Please design the loose mat for the floor of a steel garden wagon. It keeps soil and small things from falling through the floor and takes the scraping of logs, pots and cement bags.

The floor is flattened expanded steel with diamonds 62 x 30 mm and strands 2.5 mm wide. A frame surrounds it, with a clear opening of 918 x 486 mm and square corners; the frame's rim stands 1.2 mm above the mesh. Up to 4,000 N lies on the mat, spread evenly.

It stays out in sun and rain, and users lift it out to hose it down. The wagon is near its weight limit, so keep the mat light. 30,000 a year.

I use EPDM rubber sheet, because it stands sun and rain and lies flat by its own weight, so it needs no fixing and lifts out for washing.

The mat is 910 x 478 mm, which leaves 4 mm to the frame on every side. A gap of 1 mm would be too little in the sun: from 20 to 60 °C, EPDM at about 0.00015 per kelvin grows 910 x 0.00015 x 40 = 5.5 mm in length and the steel frame only 0.4 mm, so 2 mm of play would be used up and the mat would bulge or climb the rim. The 8 mm of play takes these 5 mm of growth and leaves about 3 mm for cutting tolerance; the gap is still small enough to hold the mat in place and keep most soil in. Corners have a 5 mm radius, which suits a steel-rule die and keeps them from catching in the frame's square corners.

At 1.5 mm thick it stands 0.3 mm above the rim, so the rim itself is no step for bags sliding off. The steel mesh carries the load and the rubber only bridges the diamonds. Each further millimetre would add about half a kilogram. One stroke of the die cuts the whole outline.

The part in FreeCAD (millimetres):

```python
"""Mat."""

import FreeCAD as App
import Part
from FreeCAD import Vector

BOX_L, BOX_W = 965, 533  # over the hinge knuckles
STRIP_T = 2
LEAF_BORE = 4.6
HINGE_OUT = LEAF_BORE / 2 + STRIP_T
BED_L, BED_W = round(BOX_L - 4 * HINGE_OUT), round(BOX_W - 4 * HINGE_OUT)
RAIL_W = 15
MAT_T, MAT_R, MAT_PLAY = 1.5, 5, 4  # the play, on every side, lets the rubber outgrow the steel frame in the sun
MAT = (BED_L - 2 * (RAIL_W + MAT_PLAY), BED_W - 2 * (RAIL_W + MAT_PLAY))

mat = Part.makeBox(MAT[0], MAT[1], MAT_T, Vector(-MAT[0] / 2, -MAT[1] / 2, 0))
upright = [e for e in mat.Edges if e.BoundBox.ZLength > MAT_T / 2]
mat = mat.makeFillet(MAT_R, upright)

result = mat
Part.show(result)
```
